- Holds the spiral spring of a tool balancer, so that a worn spring is exchanged without being handled loose.
- Datum: axis at the closed front face; angles anticlockwise from the spring's outer hook, seen from the open side.
- Spring: strip 40 x 0.8 mm, 6 m long, greased. Its outer end hooks over an edge and pulls with up to 7.5 N m.
- Bushing inside: 30 mm across, 40.3 mm long; must stay captive. A 15 mm spindle passes through. Round it the flange of the cover's bush, 24 mm across, reaches 1.3 mm in from the datum.
- Flat lid, radius 81.5, on the open side: three 3 mm rivets at radius 76, from 60°.
- Drum behind the lid: six M5 bolts at radius 76, from 15°.
- Arrest pin's boss: 14 mm pilot, radial at 225°, 24.5 mm from the datum, shoulder at radius 68.5. It and its bracket are welded on and take a 10 J blow.
- Fixed stops reach in to radius 80.6 there.
- 20,000 a year.

A closed steel cup keeps the spring's energy in when the cartridge is taken off. It is drawn from 1 mm DC01, which draws deep and welds well. Holes are pierced after the draw, so they stay round and in place. Zinc goes on once the boss and bracket are welded.

The wall's outside is at radius 68.5 mm, where the boss seats. Inside, the strip fills 6,000 × 0.8 = 4,800 mm², about a third of the space round the bushing, so the coils have room to wind. With the lid on, 41.2 mm is clear for the 40 mm strip. The 28 mm centre hole passes the spindle and clears the 24 mm flange of the cover's bush by 2 mm all round, but does not pass the 30 mm bushing.

The spring's outer hook grips the edge of a slot in the wall. The slot runs out through the flange, so the coiled spring drops in from the open side. At full torque the edge holds 7,500 / 68 = 110 N over most of the strip's width.

The flange, radius 81.5 mm, puts the drum bolts outside the wall. They come out while the rivets keep the lid shut.

The part in FreeCAD (millimetres):

```python
"""Spring case."""

import math
import FreeCAD as App
import Part
from FreeCAD import Vector

STOP_Y = 22
DRUM_Y = 40.5
DRUM_R = 81.5
FLANGE_BOLT_COUNT, FLANGE_BOLT_R, FLANGE_BOLT_ANGLE, FLANGE_HOLE = 6, 76, 15, 5.3
CUP_R, CUP_T, CUP_H, CUP_BEND, FLANGE_R, LID_T = 67.5, 1, 42.2, 2.5, DRUM_R, 0.8
CUP_Y = DRUM_Y - LID_T - CUP_H
CENTRE_HOLE = 28
STRIP_Y = -0.9
PIN_PLAY = 0.1
SAFETY_PILOT = (14, 1.2)
SAFETY_ANGLE = 225  # between two bolts, on the side that the coils leave when the spring pulls on its outer hook
SEAM_ANGLE = 4  # puts the seam of the wall inside the hook slot, so that the wall stays one face


def polar(angle, r):
    return (r * math.cos(math.radians(angle)), r * math.sin(math.radians(angle)))


def outline(corners):
    """A face in the XZ plane from square corners (r, z), or (r, z, radius) where they are rounded."""
    points = [Vector(c[0], 0, c[1]) for c in corners]
    starts, ends, arcs = [], [], []
    for i, corner in enumerate(corners):
        p = points[i]
        if len(corner) == 2:
            starts.append(p)
            ends.append(p)
            arcs.append(None)
            continue
        radius = corner[2]
        back = (points[i - 1] - p).normalize()
        ahead = (points[(i + 1) % len(points)] - p).normalize()
        start, end = p + back * radius, p + ahead * radius
        middle = p + (back + ahead) * (radius * (1 - math.sqrt(0.5)))
        starts.append(start)
        ends.append(end)
        arcs.append(Part.Arc(start, middle, end).toShape())

    edges = []
    for i in range(len(corners)):
        if arcs[i]:
            edges.append(arcs[i])
        edges.append(Part.LineSegment(ends[i], starts[(i + 1) % len(corners)]).toShape())
    return Part.Face(Part.Wire(edges))


def turned(corners):
    """A solid of revolution about Z from corners (r, z)."""
    return outline(corners).revolve(Vector(0, 0, 0), Vector(0, 0, 1), 360)


FLANGE_BOLTS = [polar(FLANGE_BOLT_ANGLE + 360 * k / FLANGE_BOLT_COUNT, FLANGE_BOLT_R) for k in range(FLANGE_BOLT_COUNT)]
LID_RIVETS, LID_RIVET_HOLE = [polar(60 + 120 * k, FLANGE_BOLT_R) for k in range(3)], 3.2
SLOT_EDGE, SLOT_BACK, SLOT_MOUTH, SLOT_FOOT, SLOT_SPAN = 3.15, 6.2, -2.5, STRIP_Y - CUP_Y - 0.3, (CUP_R - 2, CUP_R + 7)
HOOK_SLOT = [(SLOT_EDGE, SLOT_FOOT), (SLOT_BACK, SLOT_FOOT), (SLOT_BACK, CUP_H + 1), (SLOT_MOUTH, CUP_H + 1), (SLOT_MOUTH, CUP_H - 4), (SLOT_EDGE, CUP_H - 4)]


def make_cup():
    """The spring case as drawn, before piercing."""
    outer, bend = CUP_R + CUP_T, CUP_BEND + CUP_T
    return turned([(0, 0), (outer, 0, bend), (outer, CUP_H - CUP_T, CUP_BEND), (FLANGE_R, CUP_H - CUP_T), (FLANGE_R, CUP_H),
                   (CUP_R, CUP_H, bend), (CUP_R, CUP_T, CUP_BEND), (0, CUP_T)])


def hole(x, y, diameter):
    """A cutter along Z through the whole height."""
    return Part.makeCylinder(diameter / 2, CUP_H + 2, Vector(x, y, -1))


cup = make_cup().rotated(Vector(0, 0, 0), Vector(0, 0, 1), SEAM_ANGLE)

cutters = [hole(0, 0, CENTRE_HOLE)]
cutters += [hole(x, y, FLANGE_HOLE) for x, y in FLANGE_BOLTS]
cutters += [hole(x, y, LID_RIVET_HOLE) for x, y in LID_RIVETS]
cutters.append(Part.makeCylinder((SAFETY_PILOT[0] + PIN_PLAY) / 2, 6,
                                 Vector(*polar(SAFETY_ANGLE, CUP_R - 3), STOP_Y - CUP_Y),
                                 Vector(*polar(SAFETY_ANGLE, 1), 0)))

slot = [Vector(SLOT_SPAN[0], y, z) for y, z in HOOK_SLOT]
slot = Part.Face(Part.makePolygon(slot + slot[:1]))
cutters.append(slot.extrude(Vector(SLOT_SPAN[1] - SLOT_SPAN[0], 0, 0)))  # takes the spring's outer hook

for cutter in cutters:
    cup = cup.cut(cutter)

result = cup
Part.show(result)
```
